Datum: bench under the case's middle; x right, y rearward, z up.
- Job: front, roof and rear of a bench sealer's case; 400 a year.
- Fits over a base at z 12 with upstands at y ±132.7; contents reach z 280. Room: 350 high. Separate walls close the ends at x ±195.
- Front, centred x −17: a 189 wide shelf enters with its floor at z 188.5, carrying a load 13.5 thick down 25°. Its two hooks, 1.5 x 10, sit 187.5 apart at z 250.5, lift 5 to release and pull 58 N each.
- Below: a roller unit 234 wide (z 58 to 151) and a 13 high tray at z 12 come out; a panel on four M4 screws, 251 x 114 apart about z 99.5, covers the way.
- A 16 mm button and two 12 mm lamps face a standing user.
- Rear: the load, 180 wide, leaves between z 62 and 103; 80 mm fan at (135, 225), mains inlet 27.5 x 47.5 at (160, 135), pressed-in M4 earth stud at (150, 85), counter 45 x 22.2 at (−17, 140).
- Splashes, alcohol.

One 1.5 mm DC01 sheet runs from front to rear over the roof, so no seam crosses the roof for splashes to enter. All openings are laser-cut in the flat; four bends then share one inside radius of 1.5. Powder coat protects the steel.

The roof lies at z 307, leaving some 25 for wiring above the contents. The front edge is bevelled at 30° over a run of 47, which turns button and lamps up towards the user.

The hook slots are 2.8 x 15: the hook's 10 plus its 5 of lift, and 1.3 of side play, part of which the coating takes. The inlet is 190 x 24, just wider than the shelf.

The hatch is 236 x 141, 1 clear on each side of the roller unit. Its lower edge is at z 29, so the tray is lifted over a sill. M4 threads cut in 1.5 sheet would have only two turns, so the panel's holes are 5.4 for pressed-in nuts.

The model, in CadQuery:

```python
"""Cover."""

import math

import cadquery as cq

SHEET = 1.5
BASE_T = 2
FOOT_H = 10
DECK = FOOT_H + BASE_T
CASE_W, CASE_D, CASE_H = 390, 270, 295
FRONT, REAR, TOP = -CASE_D / 2, CASE_D / 2, DECK + CASE_H
BEVEL_RUN, BEVEL_ANGLE = 47, 30
EAVES = TOP - BEVEL_RUN * math.tan(math.radians(BEVEL_ANGLE))
LANE_X = -17
INLET_W, INLET_Z, INLET_H = 190, 196, 24
PANEL_Z = 99.5
PANEL_SCREWS = [(LANE_X + i * 125.5, PANEL_Z + j * 57) for i in (-1, 1) for j in (-1, 1)]
HATCH_W, HATCH_H = 236, 141  # the lower roller and the drip tray come out through it
OUTLET_W, OUTLET_Z, OUTLET_H = 190, 82, 48  # high enough for the carrier to level out over the bench
LAMP_X, LAMP_PITCH = 169, 24
BUTTON_D = 16
LAMP_D = 12
FAN_X, FAN_Z, FAN_PITCH, FAN_BORE = 135, 225, 71.5, 76.4  # 80 mm fan
MAINS_X, MAINS_Z, MAINS_CUT = 160, 135, (27.5, 47.5)  # IEC 60320 C14 inlet with fuse and switch
COUNTER_Z, COUNTER_CUT = 140, (45, 22.2)  # IEC 61554 cut-out for a 48 x 24 counter
COVER_STUD = (150, 85)
CLEAR = {3: 3.4, 4: 4.5, 5: 5.5}
CLINCH_D = 5.4
SHELF_Z = 188.5
SHELF_W = 189
HOOK_Z = 62
HOOK_H = 10
SHELF_LIFT = 5
SLOT_PLAY = 1.3
CASE_SECTION = [(FRONT, DECK), (FRONT, EAVES), (FRONT + BEVEL_RUN, TOP), (REAR - BEVEL_RUN, TOP), (REAR, EAVES), (REAR, DECK)]
FRONT_WALL = cq.Plane(origin=(0, FRONT, 0), xDir=(1, 0, 0), normal=(0, -1, 0))
REAR_INSIDE = cq.Plane(origin=(0, REAR - SHEET, 0), xDir=(1, 0, 0), normal=(0, -1, 0))
BEVEL = cq.Plane(
    origin=(0, FRONT + BEVEL_RUN / 2, (EAVES + TOP) / 2),
    xDir=(1, 0, 0),
    normal=(0, -math.sin(math.radians(BEVEL_ANGLE)), math.cos(math.radians(BEVEL_ANGLE))),
)
FAN_SCREWS = [(FAN_X + i * FAN_PITCH / 2, FAN_Z + j * FAN_PITCH / 2) for i in (-1, 1) for j in (-1, 1)]


def rounded_opening(plane, x, z, width, height, radius):
    """Cutter for a rounded rectangular opening in an upright wall."""
    return (
        cq.Workplane(plane)
        .moveTo(x, z)
        .rect(width, height)
        .extrude(-SHEET)
        .edges("|Y")
        .fillet(radius)
    )


# folded sheet: outer block less the cavity, which runs out through the open bottom
cavity = (
    cq.Workplane("YZ")
    .polyline([(FRONT, 0), *CASE_SECTION[1:-1], (REAR, 0)])
    .close()
    .offset2D(-SHEET, "intersection")
    .extrude(CASE_W / 2, both=True)
    .edges("|X and (not <Z)")
    .fillet(SHEET)
)
cover = (
    cq.Workplane("YZ")
    .polyline(CASE_SECTION)
    .close()
    .extrude(CASE_W / 2, both=True)
    .edges("|X and (not <Z)")
    .fillet(2 * SHEET)
    .cut(cavity)
)

# front openings
hook_z = SHELF_Z + HOOK_Z + (HOOK_H + SHELF_LIFT) / 2
hook_slots = (
    cq.Workplane(FRONT_WALL)
    .pushPoints([(LANE_X + i * (SHELF_W - SHEET) / 2, hook_z) for i in (-1, 1)])
    .rect(SHEET + SLOT_PLAY, HOOK_H + SHELF_LIFT)
    .extrude(-SHEET)
)
panel_holes = cq.Workplane(FRONT_WALL).pushPoints(PANEL_SCREWS).circle(CLINCH_D / 2).extrude(-SHEET)
cover = (
    cover.cut(rounded_opening(FRONT_WALL, LANE_X, INLET_Z, INLET_W, INLET_H, 1))
    .cut(hook_slots)
    .cut(rounded_opening(FRONT_WALL, LANE_X, PANEL_Z, HATCH_W, HATCH_H, 5))
    .cut(panel_holes)
)

# button and lamps in the bevel
bevel_holes = (
    cq.Workplane(BEVEL)
    .pushPoints([(LANE_X, 0)])
    .circle(BUTTON_D / 2 + 0.1)
    .pushPoints([(LAMP_X, -LAMP_PITCH / 2), (LAMP_X, LAMP_PITCH / 2)])
    .circle(LAMP_D / 2 + 0.1)
    .extrude(-SHEET)
)
cover = cover.cut(bevel_holes)

# rear openings
rear_holes = (
    cq.Workplane(REAR_INSIDE)
    .pushPoints([(LANE_X, COUNTER_Z)])
    .rect(*COUNTER_CUT)
    .pushPoints([(FAN_X, FAN_Z)])
    .circle(FAN_BORE / 2)
    .pushPoints(FAN_SCREWS)
    .circle(CLEAR[4] / 2)
    .pushPoints([COVER_STUD])
    .circle(2)
    .extrude(-SHEET)
)
cover = (
    cover.cut(rounded_opening(REAR_INSIDE, LANE_X, OUTLET_Z, OUTLET_W, OUTLET_H, 3))
    .cut(rounded_opening(REAR_INSIDE, MAINS_X, MAINS_Z, *MAINS_CUT, 1.5))
    .cut(rear_holes)
)

result = cover
```
